- Ties a lift motor to the two carbon strips that carry a drone's boom.
- Datum: motor axis, at the underside of the round seat on which the motor stands; x along the boom, towards the wing.
- Strips: upright, 2 mm thick, outer faces 35.8 mm apart, from 3.6 to 28.6 mm below the datum. They end 22 mm ahead of the axis.
- Motor: four M4 screws on a 32 mm circle, at 45° to the boom, driven from below through this part and the seat. Heads are 7 mm across.
- The motor's leads come down through a 13 mm hole at x = 17. Cooling air passes a 12 mm hole on the axis.
- Loads: 102 N of thrust upward, 2.9 N m of torque, constant vibration.
- Outdoors, -15 to 40 °C.
- 200 a year.

Thrust has to get from four screws into two upright strips. A channel does this with one flat back for the screws and two legs to bond outside the strips.

Stock 40 × 20 × 2 mm section in 6063-T6 is 36 mm wide inside, which leaves 0.1 mm of glue at each strip. So the piece is sawn to 54 mm and drilled, with no milling. Extruded stock can vary in width by more than the 0.2 mm of play, so each bar is gauged before it is sawn: 36.0 to 36.4 mm inside will do. It laps each strip by about 49 × 16 mm, and 102 N over both bonds is below 0.1 MPa.

The back bends between screws and legs: 51 N × 6.7 mm over a section 45 mm wide and 2 mm thick gives 11 MPa. The screw heads clear the legs by 3 mm, and the strips inside the legs by 1.1 mm.

The lead hole and the air hole repeat the seat's. The lead hole sets the length: at 54 mm, 3.5 mm remains outside it, and 3 mm at its lower edge. The leads bend over this edge, and a sharp one would chafe their insulation as the motor shakes: it is rounded by 0.5 mm, by hand after drilling and before anodising. Anodising prepares the legs for bonding, but only if it is left unsealed, so the order must say so.

The part in CadQuery (millimetres):

```python
"""Front motor channel. Stock channel under a motor seat, with its back on z = 0; the motor's screws pass through both. Drawn upside down: the legs stand toward +z here, and point down in place; x is as in the brief."""

import math
import cadquery as cq

LOW = (True, True, False)
CHANNELS, CHANNEL = {"front": 40, "rear": 45}, (54, 20, 2)  # widths; length, height and wall
MOTOR_CIRCLE = 32
MOTOR_LEAD_R = 17
LEAD_ROUNDING = 0.5


def circle_of(diameter, count=4, start=45):
    return [(diameter / 2 * math.cos(a), diameter / 2 * math.sin(a)) for a in (math.radians(start + 360 * k / count) for k in range(count))]


SEAT_HOLES, CHANNEL_VENT = [*((spot, 4.5) for spot in circle_of(MOTOR_CIRCLE)), ((MOTOR_LEAD_R, 0), 13)], 12
name = "front"

long, high, wall = CHANNEL
floor = cq.Workplane("XY", origin=(0, 0, wall))
part = (
    cq.Workplane("XY")
    .box(long, CHANNELS[name], high, centered=LOW)
    .cut(floor.box(long, CHANNELS[name] - 2 * wall, high, centered=LOW))
    .copyWorkplane(floor)
)
for spot, d in (*SEAT_HOLES, ((0, 0), CHANNEL_VENT)):
    part = part.pushPoints([spot]).hole(d)

lead_edge = part.edges("%CIRCLE").edges(cq.selectors.NearestToPointSelector((MOTOR_LEAD_R, 0, wall)))
result = lead_edge.fillet(LEAD_ROUNDING)  # the lower edge in place, over which the motor's leads bend
```
